This propeller pulls a 106 g toy car over a smooth floor. Distances run forward from the motor's front face.

- Shaft: plain, 2 mm, ending at 9 mm. A boss, 6.1 mm across, ends at 1.6 mm.
- Motor on 3 V: 10,300 rpm free, 0.7 mN·m at best efficiency, 2.9 mN·m stalled. Seen from the front it turns anticlockwise, and the air must blow rearward.
- Thrust at standstill: at least 0.07 N, within 0.7 mN·m.
- A fixed ring, 84 mm inside, stands from 6.5 to 9 mm. Keep 1.5 mm clear of it.
- The deck's front edge is at 19.5 mm. In a crash the motor slides back, and the deck should take over within 2 mm.
- A child presses it on by hand, with the shaft backed up. It must not slip at stall.
- Fingers may touch it: blunt edges, EN 71-1.
- 20,000 a year, indoors.

Twisted blades and a hollow hub in one tough piece call for injection moulding, in PP.

The diameter is 80 mm, 2 mm clear of the ring. The three blades follow a helix of 40 mm pitch, from 28° at the root to 9° at the tip. I expect 0.09 N at 0.65 mN·m, to be tested. The blades thin from 1.3 mm at the hub to 0.8 mm and end in round tips. At 10,300 rpm the pull at the root stays below about 1 MPa.

A 4 mm stem reaches back over the shaft and ends 1.4 mm short of the boss. Its 2.1 mm bore takes 6 mm of shaft, up to a narrow shoulder that helps the press fit in a crash. Three ribs at 1.9 mm are flattened by a push of about 40 N. The same friction at 1 mm radius holds some 40 mN·m, far above stall.

The hub is 17.6 mm across with a 1.4 mm wall and three inner ribs, so it cools fairly evenly. The stem's core hole is 16.3 mm deep and leaves 1.5 mm at the nose's tip. At 13 mm it would leave 4.8 mm there, a solid lump some 4.5 mm thick, which would sink or hide a void. The hole is 1.2 mm across at its tip, so that its draft opens it to only 1.6 mm at the shaft's end and the shoulder stays. The hub's round nose ends 1.3 mm ahead of the deck.

CAD program (CadQuery, mm):

```python
"""Propeller; z runs forward from the hub's rear rim, which lies 8.3 mm ahead of the motor's front face.

MOTOR_FRONT and PROP_Y, the place of that rim, are measured rearward from the deck's front edge.
"""

from math import pi, radians, tan
import cadquery as cq

GUIDE_BORE = 2.1
BORE_CHAMFER = 0.3
CRUSH_RIBS = 3
CRUSH_BORE = 1.9  # between the ribs' crests as moulded
CRUSH_RIB_W = 0.3
CRUSH_RIB_L = 3  # from the bore's far end
CRUSH_RIB_RAMP = 1.5
MOTOR_FRONT = 19.5
SHAFT_OUT = 9
PROP_Y = 11.2
PROP_D = 80
BLADES = 3
HUB_D = 17.6
HUB_L = 6.8
NOSE_H = 5.7
HUB_WALL = 1.4
HUB_DRAFT = 1
STEM_D = 4
STEM_OUT = 5.3  # behind the rim
STEM_BORE_L = PROP_Y + STEM_OUT - (MOTOR_FRONT - SHAFT_OUT)  # the shaft stops on a shoulder
STEM_CORE_D = 1.2  # at its tip; the draft widens it toward the shaft's shoulder
STEM_CORE_L = 16.3  # leaves 1.5 at the nose's tip, so that no thick lump sinks there
RIB_T = 0.9
RIB_Z = 1
BLADE_FRONT = 2 / 3  # share of the thickness in front of the chord
BLADE_BACK = BLADE_FRONT - 1
PROP_PITCH = 40  # the blades lie on a helix, from 28 degrees at the root to 9 at the tip
TWIST_FROM_R = 12  # inside this radius the angle grows no more
BLADE = [  # radius, leading edge (across, forward), trailing edge across, thickness along z
    (6, (4.4, 6.3), -5.4, 1.6),
    (16.5, (3.9, 6.1), -6, 1.3),
    (27, (3.1, 5.5), -5.4, 1.1),
    (37.4, (2.3, 4.7), -3.6, 0.9),
]
BLADE_TIP = [BLADE[-1], (39.1, (1.7, 4.5), -2.7, 0.85), (PROP_D / 2, (0.5, 4.3), -1.2, 0.8)]
ROOT_PAD = 0.05  # behind each blade the hub's wall leans the other way, for the mould's core


def around(body):
    """The body, repeated about z for each blade."""
    bodies = body
    for i in range(1, BLADES):
        bodies = bodies.union(body.rotate((0, 0, 0), (0, 0, 1), i * 360 / BLADES))
    return bodies


def crush_ribs():
    """The ribs of a guide bore, from its far end at z = 0 to a ramp that faces its mouth."""
    crest, root = CRUSH_BORE / 2, GUIDE_BORE / 2 + BORE_CHAMFER
    blades = (
        cq.Workplane("XY")
        .polarArray(GUIDE_BORE / 2, 180 / CRUSH_RIBS, 360, CRUSH_RIBS)
        .rect(GUIDE_BORE / 2, CRUSH_RIB_W)
        .extrude(CRUSH_RIB_L + CRUSH_RIB_RAMP)
    )
    return (
        cq.Workplane("XZ")
        .polyline([(crest, 0), (root, 0), (root, CRUSH_RIB_L + CRUSH_RIB_RAMP), (crest, CRUSH_RIB_L)])
        .close()
        .revolve(360, (0, 0, 0), (0, 1, 0))
        .intersect(blades)
    )


def on_helix(radius, leading, trailing, thickness):
    """A blade row whose trailing edge lies as far behind the leading one as the pitch asks."""
    across, forward = leading
    drop = (across - trailing) * PROP_PITCH / (2 * pi * max(radius, TWIST_FROM_R))
    return radius, leading, (trailing, forward - drop), thickness


def blade_side(leading, trailing, thickness, share):
    """Control points of a blade section's front or back, which carries that share of its thickness."""
    lead, trail, rise = cq.Vector(leading), cq.Vector(trailing), cq.Vector(0, share * thickness)
    return [lead, lead + rise * 1.4, (lead + trail) * 0.5 + rise * 0.8, trail + rise * 1.4, trail]


def blade_section(row):
    """A cambered section with round edges; its front and its back each run from one edge of the blade to the other."""
    radius, *shape = on_helix(*row)
    front, back = blade_side(*shape, BLADE_FRONT), blade_side(*shape, BLADE_BACK)
    return cq.Workplane("YZ", origin=(radius, 0, 0)).bezier(front).bezier(back[::-1]).wire().val()


def blade_body():
    """One blade along x, and its round tip."""
    span, tip = [blade_section(row) for row in BLADE], [blade_section(row) for row in BLADE_TIP]
    return cq.Workplane(obj=cq.Solid.makeLoft(span)).union(cq.Workplane(obj=cq.Solid.makeLoft(tip)))


def hub_body(inset=0):
    """The hub's drum and round nose, or with an inset the room inside them."""
    rim = HUB_D / 2 - inset
    shoulder = rim - HUB_L * tan(radians(HUB_DRAFT))
    return (
        cq.Workplane("XZ")
        .moveTo(0, 0)
        .lineTo(rim, 0)
        .lineTo(shoulder, HUB_L)
        .ellipseArc(shoulder, NOSE_H - inset, 0, 90)
        .close()
        .revolve(360, (0, 0, 0), (0, 1, 0))
    )


def padded_hub():
    """The hub's outside, with a pad behind each blade."""
    _, (lead_y, lead_z), (trail_y, trail_z), _ = on_helix(*BLADE[0])
    inset = 6 * ROOT_PAD
    limit = cq.Workplane("XY").circle(HUB_D / 2 + ROOT_PAD).extrude(HUB_L, taper=-HUB_DRAFT)
    pad = (
        cq.Workplane("YZ")
        .polyline([
            (trail_y + inset, 0),
            (lead_y - inset, 0),
            (lead_y - inset, lead_z - inset / 2),
            (trail_y + inset, trail_z + inset),
        ])
        .close()
        .extrude(HUB_D)
        .intersect(limit)
    )
    return hub_body().union(around(pad))


def spider_body():
    """The stem for the motor shaft, and its three ribs inside the hub."""
    rib = (
        cq.Workplane("XY", origin=(0, 0, RIB_Z))
        .center(HUB_D / 4, 0)
        .rect(HUB_D / 2, RIB_T)
        .extrude(HUB_L + NOSE_H, taper=-HUB_DRAFT)
    )
    stem_end = cq.Workplane("XY", origin=(0, 0, -STEM_OUT))
    stem = stem_end.circle(STEM_D / 2).extrude(STEM_OUT + HUB_L + NOSE_H - HUB_WALL / 2, taper=-HUB_DRAFT)
    bore = cq.Workplane("XY", origin=(0, 0, -STEM_OUT)).circle(GUIDE_BORE / 2).extrude(STEM_BORE_L)
    core = cq.Solid.makeCone(
        STEM_CORE_D / 2 + STEM_CORE_L * tan(radians(HUB_DRAFT)),
        STEM_CORE_D / 2,
        STEM_CORE_L,
        pnt=cq.Vector(0, 0, -STEM_OUT),
    )
    ribs = crush_ribs().rotate((0, 0, 0), (1, 0, 0), 180).translate((0, 0, STEM_BORE_L - STEM_OUT))
    return (
        around(rib)
        .intersect(hub_body(HUB_WALL / 2))
        .union(stem)
        .cut(bore)
        .cut(cq.Workplane(obj=core))
        .faces("<Z")
        .edges(cq.selectors.RadiusNthSelector(0))
        .chamfer(BORE_CHAMFER)
        .union(ribs)
    )


blade, outside, room, spider = blade_body(), padded_hub(), hub_body(HUB_WALL), spider_body()

result = outside.union(around(blade)).cut(room).union(spider)
```
